An index finger's bending axis (x) and spreading axis (y) cross in this block. Origin at the crossing, z toward the fingertip, mm.
- Palm plates at y = ±8.5 hold 2 mm bearings for the spread pins.
- A 3 x 7 x 2 bearing sits with its outer face at x = 10. The finger's ears swing at x = ±4.5 to ±7.95, radius 3.5.
- A rope pulley seats on x = -8: M1.6 screws at (y, z) = (6.1, -2.5), (6.1, 4.4), (-5.3, -6).
- Behind it a rope anchor, 2.4 wide and 2.75 deep, slides within y = ±3.6 at z = -6.1; an M2 set screw at x = -6.4 pushes it from the back.
- A 2 mm link pin at x = 0, z = -22 is pressed in and stands out from y = -7 to -8.3, with a 1.2 mm thick link on its end.
- Leads 3.85 x 0.6 and 0.8 thick pass the crossing; their clamp sits on y = 0, with M1.6 screws at x = ±4.9, z = -10.5.
- Loads: rope 76 N at radius 10; link pin 30 N.
- Five a year.

Two axes and the leads want the same spot, so the block is built round a hole. A window of 6.8 x 6.6 mm runs through the crossing along z. Each spread pin is short and is set with retaining compound in its own 2.02 mm bore, which ends at the window and leaves it free. Low bosses round these bores touch only the bearings' inner rings, with 0.05 mm of play.

The middle is 8.6 mm wide, so the ears swing past it. Outside them, a 2 mm cheek holds the bending bearing with 1.2 mm of wall. The opposite face takes the pulley, and a slot 2.5 mm wide and 2.8 mm deep lets the anchor slide under it.

A 3.4 mm thick lever runs back to the link pin and carries the clamp. At its 5 mm hole, 30 N x 5.8 mm = 174 N mm of bending in the lever's plane gives about 6 MPa. The link pulls 6 mm off the lever's mid-plane, and that twist, 30 N x 6 mm = 180 N mm, adds about 20 MPa in the 1.6 mm wide sides of the hole. The block is milled in 7075-T6, which yields at about 500 MPa and whose strength suits the thin walls and M1.6 threads.

The model, in CadQuery:

```python
"""Index root."""

import math
import cadquery as cq

PITCH = {1.6: 0.35}
lead_in = 0.15
pin_d = 2
pin_slip = 2.02
land_r, end_float = 1.5, 0.05  # a boss that bears on a bearing's inner ring only, and its play
large_d = 7
retained = 0.03  # play of a ring that is set in retaining compound
large_seat_d = large_d + retained
link_b = 10
inner_a = -8
slider_z = -6.1
slider_w = 2.4
slider_slot = (-3.8, 4)
slider_floor = -5.2
slider_play = 0.05
adjuster_x = -6.4
pulley_screws = [(6.1, -2.5), (6.1, 4.4), (-5.3, -6)]
root_half, root_core, root_rear, root_cheek, lever_t = 8.3, 4.3, -8, 8, 3.4
root_cheek_r, root_window = 4.7, 3.4
clamp_z = -10.5
clamp_x = 4.9
clamp_half = 7
clamp_depth = 4.4
lever_pin = 22
palm_half = 8.5
lever_boss_y = -7


def polar(r, angle, centre=(0, 0)):
    return centre[0] + r * math.cos(math.radians(angle)), centre[1] + r * math.sin(math.radians(angle))


def bearing_of(a, b):
    """Direction from a to b, in degrees."""
    return math.degrees(math.atan2(b[1] - a[1], b[0] - a[0]))


def side(x):
    """Workplane with (y, z) at x; it extrudes toward +x."""
    return cq.Workplane("YZ", origin=(x, 0, 0))


def level(y):
    """Workplane with (x, z) at y; it extrudes toward -y."""
    return cq.Workplane("XZ", origin=(0, y, 0))


def taper(plane, a, ra, b, rb):
    """Two circles and the tangents that join them."""
    way, lean = bearing_of(a, b), math.degrees(math.acos((ra - rb) / math.dist(a, b)))
    return (
        plane.moveTo(*polar(ra, way + lean, a))
        .threePointArc(polar(ra, way + 180, a), polar(ra, way - lean, a))
        .lineTo(*polar(rb, way - lean, b))
        .threePointArc(polar(rb, way, b), polar(rb, way + lean, b))
        .close()
    )


def hole(at, way, d, depth, mouth=0):
    """A round hole from at along way; mouth is the diameter of its 90 degree countersink."""
    at, way = cq.Vector(*at), cq.Vector(*way)
    tool = cq.Workplane(obj=cq.Solid.makeCylinder(d / 2, depth, at, way))
    if mouth:
        tool = tool.union(cq.Solid.makeCone(mouth / 2, d / 2, (mouth - d) / 2, at, way))
    return tool


def fit_hole(at, way, d, depth):
    return hole(at, way, d, depth, d + 2 * lead_in)


def tapped(at, way, size, depth):
    """A blind thread, with the tap drill's room under it."""
    return hole(at, way, size, depth).union(hole(at, way, size - PITCH[size], depth + 2 * PITCH[size]))


def land(at, way, gap, r=land_r):
    """A boss across the gap to a bearing's inner ring."""
    return cq.Solid.makeCylinder(r, gap - end_float, cq.Vector(*at), cq.Vector(*way))


body = (
    side(inner_a)
    .polyline([(root_half, 6.2), (root_half, root_rear), (-7, root_rear), (-7, -4), (4, -4), (4, 6.2)])
    .close()
    .extrude(link_b - inner_a)
    .edges("|X and >Y and >Z")
    .fillet(1)
    .edges("|X and <Z")
    .fillet(1.5)
)
core = (
    side(-root_core)
    .polyline([(4, 2.4), (-root_half, 2.4), (-root_half, -4), (4, -4)])
    .close()
    .extrude(2 * root_core)
    .edges("|X and <Y and >Z")
    .fillet(1)
)
cheek = (
    side(root_cheek)
    .moveTo(-root_cheek_r, -root_cheek_r)
    .lineTo(root_cheek_r, -root_cheek_r)
    .lineTo(root_cheek_r, root_cheek_r)
    .lineTo(0, root_cheek_r)
    .threePointArc(polar(root_cheek_r, 135), (-root_cheek_r, 0))
    .close()
    .extrude(link_b - root_cheek)
)
clamp_low = clamp_z - clamp_depth / 2
clamp = (
    level(0)
    .center(0, (clamp_low + root_rear) / 2)
    .rect(2 * clamp_half, root_rear - clamp_low)
    .extrude(lever_t)
)
lever = (
    taper(level(0), (0, clamp_z - 0.5), 5, (0, -lever_pin), 3)
    .moveTo(0, -16.2)
    .circle(2.5)
    .extrude(lever_t)
)
body = body.union(core).union(cheek).union(clamp).union(lever)

window = (
    cq.Workplane("XY", origin=(0, 0, root_rear))
    .rect(2 * root_window, 6.6)
    .extrude(3 - root_rear)
    .edges("|Z")
    .fillet(2.2)
)
body = body.cut(window)
body = body.cut(fit_hole((link_b, 0, 0), (-1, 0, 0), large_seat_d, link_b - root_cheek))

slot = (
    side(inner_a)
    .center(sum(slider_slot) / 2, slider_z)
    .slot2D(slider_slot[1] - slider_slot[0], slider_w + 2 * slider_play)
    .extrude(slider_floor - inner_a)
)
body = body.cut(slot)
body = body.cut(hole((adjuster_x, root_half, slider_z), (0, -1, 0), 2, root_half - slider_slot[1] + 1))
for y, z in pulley_screws:
    body = body.cut(tapped((inner_a, y, z), (1, 0, 0), 1.6, 3.6))

for s in (-1, 1):
    body = body.cut(hole((s * clamp_x, 0, clamp_z), (0, -1, 0), 1.6, lever_t))
    body = body.union(land((0, s * root_half, 0), (0, s, 0), palm_half - root_half))
    body = body.cut(fit_hole((0, s * (palm_half - end_float), 0), (0, -s, 0), pin_slip, palm_half - 3))

lever_boss = level(-lever_t).center(0, -lever_pin).circle(2.3).extrude(-lever_boss_y - lever_t)
body = body.union(lever_boss)
body = body.cut(fit_hole((0, 0, -lever_pin), (0, -1, 0), pin_d, -lever_boss_y))

result = body
```
